Under the lid of a pool robot's filter sits a sprung latch, in the midst of leaves and sand. It needs a carrier that keeps them out.
- Datum: the latch's pivot, with x toward the button, y along the pivot and z up.
- The pivot is a 3 mm grooved pin, 28 mm long. The latch's hub ends at y ±11.2.
- A spring stands at x 28.3 under the latch's arm: 7.5 mm outside, 0.6 mm wire, 15 mm long as fitted, with its top at z -2. It pushes with up to 7.5 N.
- The arm stops after turning down 12.3°, when its foot at x 28.3 reaches z -11.4.
- The lid offers two bosses for 2.9 mm screws at x 22.3, y ±18.5, with their faces at z 11.
- Round the latch the lid has walls of its own, which end at z 11. The two at the sides are 2 mm thick, with their outer faces at y ±13.7. Behind, the wall of the lid's finger pocket stands at x 40.4 and reaches down to z -3.5.
- The filter's front wall stands 5.2 mm ahead of the pivot at z 9, and 4.9 mm at z -19.
- 40,000 a year.

I make it a closed cup, so that the lid above and the cup below surround the latch. ABS is stiff enough for the spring's few newtons and holds the pin's bores to size. A thumb can press on after the arm has met its stop, say with 50 N. The cup then tilts about its front rim and pulls each of its two screwed ears with 30 N, 4.8 mm out from the wall. In a section of 12 by 2.3 mm that makes 14 MPa, and ABS bears about 40.

The cup is 45 mm long, 27 mm wide and 30 mm deep, with walls of 1.7 to 2 mm. The pivot pin sits in a 2.95 mm bore through each side wall, where it is a press fit. Two side pins in the mould form these bores, so nothing is drilled.

One post on the floor does two jobs. At 5.6 mm it fits inside the spring's 6.3 mm and centres it, and its top at z -11.4 stops the arm before the spring is crushed. It is cored from below, to avoid a sink mark.

Two ears, 2.3 mm thick, lie flat on the lid's bosses and take the screws from underneath.

CAD program (FreeCAD, mm):

```python
"""Latch housing.

The latch's pivot, which is the brief's datum, lies here at x 75.7, y 0, z 220.
"""

import math

import FreeCAD as App
import Part
from FreeCAD import Vector

DRAFT = 0.6  # degrees, on every moulded wall
SLOPE = math.tan(math.radians(DRAFT))
SMALL_ROOT_R = 0.8
SMALL_SCREW = 2.9  # thread-forming, A4 stainless
CLEAR = {SMALL_SCREW: 3.3}
BUTTON_X = 104
LATCH_AXIS = (75.7, 220)
LATCH_PIN = (3, 28)
HOUSING_X, HOUSING_HALF, HOUSING_FLOOR, HOUSING_TOP, HOUSING_WALL = (70.6, 116), 13.7, 201, 231, 1.7
HOUSING_SCREWS = [(98, 18.5), (98, -18.5)]
LATCH_STOP = 208.6


def peg(d, root, tip):
    """A boss or a cored hole, d across at its root and drafted toward its tip."""
    return Part.makeCone(d / 2, d / 2 - SLOPE * (tip - root), tip - root, Vector(0, 0, root))


def frame(x0, x1, y0, y1, corner, z, grow=0):
    """A level rectangle with round corners."""
    x0, x1, y0, y1 = x0 - grow, x1 + grow, y0 - grow, y1 + grow
    if not corner:
        points = [Vector(x1, y1, z), Vector(x0, y1, z), Vector(x0, y0, z), Vector(x1, y0, z)]
        return Part.makePolygon(points + points[:1])
    r = max(corner + grow, 0.3)
    centres = [(x1 - r, y1 - r), (x0 + r, y1 - r), (x0 + r, y0 + r), (x1 - r, y0 + r)]
    arcs = [
        Part.makeCircle(r, Vector(x, y, z), Vector(0, 0, 1), 90 * i, 90 * i + 90)
        for i, (x, y) in enumerate(centres)
    ]
    edges = []
    for arc, following in zip(arcs, arcs[1:] + arcs[:1]):
        edges += [arc, Part.makeLine(arc.Vertexes[-1].Point, following.Vertexes[0].Point)]
    return Part.Wire(edges)


def pad(x0, x1, y0, y1, root, tip, corner=0):
    """A rib, pad or pocket, of these sizes at its root and drafted toward its tip."""
    return Part.makeLoft([
        frame(x0, x1, y0, y1, corner, root),
        frame(x0, x1, y0, y1, corner, tip, -SLOPE * abs(tip - root)),
    ], True, True)


def eased(pocket, mouth, radius):
    """The core of a pocket, with all its edges rounded but those of its mouth, which lies at that height."""
    return pocket.makeFillet(radius, [e for e in pocket.Edges if abs(e.CenterOfMass.z - mouth) > 0.01])


def housing_bore():
    x, z = LATCH_AXIS
    reach = HOUSING_HALF + 1
    return Part.makeCylinder((LATCH_PIN[0] - 0.05) / 2, 2 * reach, Vector(x, -reach, z), Vector(0, 1, 0))


def screw_flange(width, thickness):
    x, y = HOUSING_SCREWS[0]
    r, z = width / 2, HOUSING_TOP
    outline = Part.Wire([
        Part.makeLine(Vector(x + r, -y, z), Vector(x + r, y, z)),
        Part.Arc(Vector(x + r, y, z), Vector(x, y + r, z), Vector(x - r, y, z)).toShape(),
        Part.makeLine(Vector(x - r, y, z), Vector(x - r, -y, z)),
        Part.Arc(Vector(x - r, -y, z), Vector(x, -y - r, z), Vector(x + r, -y, z)).toShape(),
    ])
    flange = Part.Face(outline).extrude(Vector(0, 0, -thickness))
    for x, y in HOUSING_SCREWS:
        flange = flange.cut(Part.makeCylinder(CLEAR[SMALL_SCREW] / 2, thickness + 2, Vector(x, y, z - thickness - 1)))
    return flange


def make_latch_housing():
    front, rear = HOUSING_X
    # a closed cup
    housing = pad(front, rear, -HOUSING_HALF, HOUSING_HALF, HOUSING_TOP, HOUSING_FLOOR, 1)
    housing = housing.fuse(screw_flange(12, 2.3)).removeSplitter()
    pocket = pad(front + HOUSING_WALL, rear - HOUSING_WALL, 2 - HOUSING_HALF, HOUSING_HALF - 2, HOUSING_TOP, HOUSING_FLOOR + 2)
    housing = housing.cut(eased(pocket, HOUSING_TOP, SMALL_ROOT_R))
    button = Vector(BUTTON_X, 0, 0)
    housing = housing.fuse(peg(5.6, HOUSING_FLOOR + 2, LATCH_STOP).translated(button))  # seats the spring, and stops the latch
    housing = housing.cut(peg(2.6, HOUSING_FLOOR, LATCH_STOP - 1.5).translated(button))
    return housing.cut(housing_bore()).removeSplitter()


result = make_latch_housing()
Part.show(result)
```
